Needed, 300 a year: a mount for the rear end of a fixed steel cable tube, 270 mm long, that runs forward through a robot's hollow drive shaft and must stay centred in it. The tube's end is turned to Ø31.05 mm over 13 mm, up to a shoulder, and the mount fastens from within to a 3 mm steel cover that has a Ø40 hole on the shaft's axis and three 4.5 mm holes on a 50 mm circle. The shaft's end spins at up to 2500 rpm, 17 mm in front of the cover's inner face, and the load is only the tube's weight and the tug of its cables.

What matters is that the tube stands square to the cover, as any tilt grows over its 270 mm. So the face that lies on the cover, the spigot and the bore are all turned in one chucking, from 6061 bar.

The bore is 31 mm, a press of 0.05 on the tube, and 13 mm long: 10 in the flange and 3 in the spigot. That uses the tube's whole seat and brings its shoulder against the flange's front. A small chamfer there starts the press.

The spigot is Ø39.8, so it enters the Ø40 hole with 0.2 mm of play, and ends level with the cover's outside. The flange is Ø60 and 10 mm thick, which leaves 7 mm to the spinning shaft. Its three M4 threads go right through, so the screws come from outside and need no nuts near the shaft.

CAD program (CadQuery, mm):

```python
"""J4 tube flange."""

import cadquery as cq

ELBOW_REAR = -46
J4_TUBE_Y = (-313, -43)
TUBE_SEAT = 31
TUBE_PLAY = 0.2
TUBE_FLANGE = 60
TUBE_FLANGE_T = 10
TUBE_PILOT = 40
TUBE_SPIGOT = J4_TUBE_Y[1] - ELBOW_REAR
TUBE_FLANGE_OUTSIDE = [(TUBE_FLANGE - 1, -TUBE_FLANGE_T), (TUBE_FLANGE, 0.5 - TUBE_FLANGE_T), (TUBE_FLANGE, 0), (TUBE_PILOT - TUBE_PLAY, 0), (TUBE_PILOT - TUBE_PLAY, TUBE_SPIGOT - 0.5),
                       (TUBE_PILOT - TUBE_PLAY - 1, TUBE_SPIGOT)]
TUBE_FLANGE_INSIDE = [(TUBE_SEAT + 0.4, -TUBE_FLANGE_T), (TUBE_SEAT, 0.3 - TUBE_FLANGE_T), (TUBE_SEAT, TUBE_SPIGOT)]


def make_j4_tube_flange():
    """z = 0 lies on the inside of the belt cover; that face, the spigot and the bore are turned in one chucking."""
    section = [(d / 2, level) for d, level in TUBE_FLANGE_OUTSIDE + TUBE_FLANGE_INSIDE[::-1]]
    return (
        cq.Workplane("XZ")
        .polyline(section)
        .close()
        .revolve(360, (0, 0, 0), (0, 1, 0))
        .copyWorkplane(cq.Workplane("XY"))
        .polarArray(50 / 2, 90, 360, 3)
        .hole(4)
    )


result = make_j4_tube_flange()
```
